This member lies across a small sensor buoy and joins its two inflatable floats to a deck 166 mm wide, which rests on it and is clamped at the middle of its length by fittings made for half-inch water pipe, 21.3 mm outside. Each float is 174 mm in diameter and hangs on a soft vinyl eye of 20.6 mm bore and 26 mm thickness, which must grip by friction, slide by hand to any place up to 300 mm from the middle, and come off the end; in waves an eye pushes up with 50 N. It lives in lake water and sun, the buoy may be 700 mm wide with its floats slid in, and 40 are needed a year.

The fittings and the eyes both point to half-inch schedule 40 water pipe in PVC: 21.3 mm outside with a 2.8 mm wall. It stretches the eyes by 3 per cent, which gives the grip, and it does not rust.

The worst moment is 50 N x 0.3 m = 15 N m. On a section modulus of 669 mm³ that is 22 MPa, under half of what PVC bears. There are no holes to weaken it, since the clamps go round it.

It is sawn to 630 mm. An eye centred at 300 mm then still has its full 26 mm of thickness on the pipe, and 70 mm of the permitted width is left.

Each end is chamfered by 1 mm over a length of 1.7 mm. The tip is 19.3 mm across, so it enters the 20.6 mm eye freely and opens it on a slope of about 30 degrees.

CAD program (FreeCAD, mm):

```python
"""Cross pipe."""

import FreeCAD as App
import Part
from FreeCAD import Vector

PIPE_D, PIPE_WALL, PIPE_L = 21.3, 2.8, 630  # 1/2 inch schedule 40 water pipe
PIPE_LEAD, PIPE_LEAD_L = 1, 1.7  # the ends open the eyes at 30 degrees

end, bore, r = PIPE_L / 2, PIPE_D / 2 - PIPE_WALL, PIPE_D / 2
points = [
    Vector(-end, bore, 0),
    Vector(end, bore, 0),
    Vector(end, r - PIPE_LEAD, 0),
    Vector(end - PIPE_LEAD_L, r, 0),
    Vector(PIPE_LEAD_L - end, r, 0),
    Vector(-end, r - PIPE_LEAD, 0),
]
profile = Part.Face(Part.makePolygon(points + points[:1]))
pipe = profile.revolve(Vector(0, 0, 0), Vector(1, 0, 0), 360)

result = pipe
Part.show(result)
```
